This piece locates a belt tensioner on an engine and takes its spring's reaction. Heights are from the engine's flat face, radii from the pivot, angles anticlockwise from the front. A shaft flange, 25.6 mm across, clamps it with 16 kN at 1.5 mm height; the shaft's 20 mm spigot must turn in it before clamping. An engine rib, 11.8 mm across crowned sides and 9 mm high, lies at 90 degrees, its centre 37.5 to 46.5 mm out. A 3 mm spring wire, centred 7.5 mm up, pulls with 3.3 N m on an edge at 148 degrees, 23.6 mm out. Radial faces of a swinging arm, 10.5 mm up and 22 to 26 mm out, must stop at -1.9 and 31.9 degrees, with blows near 1,360 N. A 2.5 mm pin enters at 107.5 degrees, 32 mm out, its tip ending at the engine's face. A pointer 10.5 mm up reads at 250 degrees, 46 mm out. Oil mist, 120 C; 300,000 a year.

Everything here can be one thickness, so it is 1.5 mm S355MC, the cold-forming grade, cut and bent in a progressive die, then zinc plated. A dish with a flat seat 25.8 mm across puts the plate 4.5 mm off the engine. The pin can then pass through its 2.8 mm hole and end level with the face.

The spigot turns in a 20.15 mm hole, countersunk behind for a loose flare. Two cheeks, 12 mm apart and 12 mm long, straddle the rib over its whole 9 mm of travel. Their flat faces begin 7.2 mm up, which leaves 1.8 mm of contact on the rib. Beside them the window runs 0.3 mm past their bend lines, which relieves the bends.

The spring's tab has a finger that leans 2.4 mm over the wire and keeps the hook down. The stop tab is 14 mm wide and centred at 15 degrees, so its two edges set both stops; it may bend slightly under the full blow. The indicator leg is raised 1.4 mm and stiffened by a dimple. It carries a 7 mm notch and three coined ticks on each side.

CAD program (CadQuery, mm):

```python
"""Base bracket. Here z = 0 is the plate's underside, 4.5 over the engine's face."""

from math import cos, radians, sin, tan
import cadquery as cq

SHEET = 1.5  # of the bracket
COIN = 0.3
DISC_R, BEND_R = 21.5, 1.2
BASE_Z, SEAT_D = 4.5, 28  # a dish, 28 across to its sharp corner, seats on the engine and makes room behind the plate for the locking pin's tip
BASE_HOLE_D, SINK = 20.15, 0.95  # the spigot turns in the hole while the bolt is loose
LEG_W, LEG_WIDE, LEG_L = 24, 31.5, 55
LEG_STEPS = 26.5, 30.5, 39, 42.5  # where the leg widens and narrows again
WINDOW_W, WINDOW_Y, WINDOW_STEP = 18, (33.2, 50.3), (-6.4, 34)
CHEEK_GAP, CHEEK_Y, CHEEK_H = 12, (36, 48), 6.5  # the cheeks straddle a rib of the engine, 9 high
TAB_AT = 23
SPRING_TAB_ANGLE, SPRING_TAB_W, SPRING_TAB_H, FINGER = 161, 10.5, 6, 2.4
STOP_TAB_ANGLE, STOP_TAB_W, STOP_TAB_H = 15, 14, 9.5
INDICATOR_ANGLE, INDICATOR_L, INDICATOR_W = 250, 46, 18
NOTCH_W, NOTCH_DEPTH = 7, 3
JOGGLE_AT, JOGGLE_ANGLE = 21, 33
DIMPLE_AT, DIMPLE_L, DIMPLE_W, DIMPLE_H = 33.5, 9, 7, 0.5
TICKS, TICK_W = [(4.6, 3.5), (6.1, 5.5), (7.6, 7.5)], 0.7  # each from the middle, and its length
PIN_AT, PIN_ANGLE, PIN_HOLE_D = 32, 107.5, 2.8


def polar(r, angle):
    return r * cos(radians(angle)), r * sin(radians(angle))


def slope(height, angle):
    return height * tan(radians(angle))


PIN = polar(PIN_AT, PIN_ANGLE)
BEND_OUT = BEND_R + SHEET
DISH_R = SEAT_D / 2 + BASE_Z + 1  # the dish has run out into the plate
JOGGLE_RUN = (BEND_R + BEND_OUT) * sin(radians(JOGGLE_ANGLE)) + SHEET * cos(radians(JOGGLE_ANGLE))
JOGGLE_RISE = (BEND_R + BEND_OUT) * (1 - cos(radians(JOGGLE_ANGLE))) + SHEET * sin(radians(JOGGLE_ANGLE))


def joggle_profile(start, low, high, end, angle):
    """Section of the sheet, bent up at low and level again from high; both are points of its underside."""
    across, up = sin(radians(angle)), 1 - cos(radians(angle))
    return (
        cq.Workplane("XZ")
        .moveTo(start, low[1])
        .lineTo(*low)
        .tangentArcPoint((BEND_OUT * across, BEND_OUT * up))
        .lineTo(high[0] - BEND_R * across, high[1] - BEND_R * up)
        .tangentArcPoint((BEND_R * across, BEND_R * up))
        .lineTo(end, high[1])
        .lineTo(end, high[1] + SHEET)
        .lineTo(high[0], high[1] + SHEET)
        .tangentArcPoint((-BEND_OUT * across, -BEND_OUT * up))
        .lineTo(low[0] + BEND_R * across, low[1] + SHEET + BEND_R * up)
        .tangentArcPoint((-BEND_R * across, -BEND_R * up))
        .lineTo(start, low[1] + SHEET)
        .close()
    )


def flat_plate():
    """The flat middle of the bracket, up to where its bends begin."""
    half, wide = LEG_W / 2, LEG_WIDE / 2
    side = [(half, 0), *zip((half, wide, wide, half), LEG_STEPS), (half, LEG_L)]
    leg = cq.Workplane("XY").polyline([*side, *[(-x, y) for x, y in side[::-1]]]).close().extrude(SHEET)
    plate = (
        cq.Workplane("XY")
        .circle(DISC_R)
        .extrude(SHEET)
        .union(leg)
        .edges("|Z")
        .filter(lambda e: e.Center().y > DISC_R / 2)
        .fillet(2.5)
    )
    for angle, reach, width in (
        (SPRING_TAB_ANGLE, TAB_AT - BEND_R, SPRING_TAB_W),
        (STOP_TAB_ANGLE, TAB_AT - BEND_R, STOP_TAB_W),
        (INDICATOR_ANGLE, JOGGLE_AT, INDICATOR_W),
    ):
        root = cq.Workplane("XY").box(reach, width, SHEET, centered=(False, True, False))
        beyond = cq.Workplane("XY").box(SHEET, width, SHEET, centered=(False, True, False)).translate((reach, 0, 0))
        plate = plate.union(root.rotate((0, 0, 0), (0, 0, 1), angle))
        plate = plate.cut(beyond.rotate((0, 0, 0), (0, 0, 1), angle))

    (low, high), (step_x, step_y), x = WINDOW_Y, WINDOW_STEP, WINDOW_W / 2
    window = (
        cq.Workplane("XY")
        .polyline([(x, low), (x, high), (-x, high), (-x, step_y), (step_x, step_y), (step_x + step_y - low, low)])
        .close()
        .extrude(SHEET)
        .edges("|Z")
        .filter(lambda e: abs(e.Center().x) > x - 0.1)
        .fillet(SHEET / 2)
    )
    cheek_roots = (
        cq.Workplane("XY", origin=(0, sum(CHEEK_Y) / 2, 0))
        .rarray(CHEEK_GAP + 2 * BEND_OUT + SHEET, 1, 2, 1)
        .rect(SHEET, CHEEK_Y[1] - CHEEK_Y[0])
        .extrude(SHEET)
    )
    return plate.cut(window.cut(cheek_roots))


def bent_tab(width, height, finger=0):
    """A tab with its bend, which begins at the origin and runs along x."""
    top, half = height - BEND_OUT, width / 2
    hook = [(1, -half), (top - 0.9, -half - finger), (top, -half - finger)] if finger else [(top, -half)]
    heel = [(top, half - 1.5), (top - 1.5, half)] if finger else [(top, half)]
    upright = (
        cq.Workplane(cq.Plane(origin=(BEND_OUT, 0, BEND_OUT), xDir=(0, 0, 1), normal=(-1, 0, 0)))
        .polyline([(0, half), (0, -half), *hook, *heel])
        .close()
        .extrude(SHEET)
        .edges("|X")
        .filter(lambda e: e.Center().z > BEND_OUT + 0.1)
        .fillet(0.5 if finger else SHEET)
    )
    bend = (
        cq.Workplane("YZ")
        .rect(width, SHEET, centered=(True, False))
        .revolve(90, (0, BEND_OUT, 0), (-1, BEND_OUT, 0))
    )
    return bend.union(upright)


CHEEK_L = CHEEK_Y[1] - CHEEK_Y[0]
TABS = [  # each with the y of its centre, its angle and its reach from there
    (0, SPRING_TAB_ANGLE, TAB_AT - BEND_R, bent_tab(SPRING_TAB_W, SPRING_TAB_H, FINGER)),
    (0, STOP_TAB_ANGLE, TAB_AT - BEND_R, bent_tab(STOP_TAB_W, STOP_TAB_H)),
    *[(sum(CHEEK_Y) / 2, way, -CHEEK_GAP / 2 - BEND_OUT, bent_tab(CHEEK_L, CHEEK_H)) for way in (0, 180)],
]


def indicator_leg():
    """The raised part of the indicator leg, along x."""
    root, half, notch = JOGGLE_AT + JOGGLE_RUN, INDICATOR_W / 2, NOTCH_W / 2
    side = [(root, half), (root + 0.5, half), (root + 1, half + 0.5), (INDICATOR_L, half), (INDICATOR_L, notch), (INDICATOR_L - NOTCH_DEPTH, notch)]
    return (
        cq.Workplane("XY", origin=(0, 0, JOGGLE_RISE))
        .polyline([*[(x, -y) for x, y in side], *side[::-1]])
        .close()
        .extrude(SHEET)
        .edges("|Z")
        .filter(lambda e: e.Center().x > DIMPLE_AT)
        .fillet(SHEET / 2)
    )


# the joggle laps 0.5 into the flats at both ends
indicator = (
    joggle_profile(
        JOGGLE_AT - 0.5,
        (JOGGLE_AT, 0),
        (JOGGLE_AT + JOGGLE_RUN, JOGGLE_RISE),
        JOGGLE_AT + JOGGLE_RUN + 0.5,
        JOGGLE_ANGLE,
    )
    .extrude(INDICATOR_W / 2, both=True)
    .union(indicator_leg())
)
dimple = (  # stiffening dimple
    cq.Workplane("XY", origin=(DIMPLE_AT, 0, JOGGLE_RISE))
    .slot2D(DIMPLE_L + 2 * DIMPLE_H, DIMPLE_W + 2 * DIMPLE_H)
    .extrude(-DIMPLE_H, taper=45)
)
indicator = indicator.union(dimple).cut(dimple.translate((0, 0, SHEET)))
for y, length in TICKS:
    ticks = (
        cq.Workplane("XY", origin=(INDICATOR_L - length / 2, 0, JOGGLE_RISE + SHEET))
        .pushPoints([(0, y), (0, -y)])
        .rect(length, TICK_W)
        .extrude(-COIN)
    )
    indicator = indicator.cut(ticks)

dish = joggle_profile(
    0,
    (SEAT_D / 2 - slope(BEND_OUT, 45 / 2), -BASE_Z),
    (SEAT_D / 2 + BASE_Z + slope(BEND_R, 45 / 2), 0),
    DISH_R,
    45,
).revolve(360, (0, 0, 0), (0, 1, 0))

bracket = flat_plate().faces(">Z").workplane(origin=(0, 0, 0)).hole(2 * DISH_R).union(dish)
bracket = (
    bracket.faces("<Z")
    .workplane(origin=(0, 0, 0))
    .cskHole(BASE_HOLE_D, BASE_HOLE_D + 2 * SINK, 90)
)
bracket = bracket.faces(">Z").workplane(origin=(0, 0, 0)).pushPoints([PIN]).hole(PIN_HOLE_D)
for y, angle, reach, tab in TABS:  # the spring's tab is straight, not curved to the disc
    bracket = bracket.union(tab.translate((reach, 0, 0)).rotate((0, 0, 0), (0, 0, 1), angle).translate((0, y, 0)))
bracket = bracket.union(indicator.rotate((0, 0, 0), (0, 0, 1), INDICATOR_ANGLE))

result = bracket
```
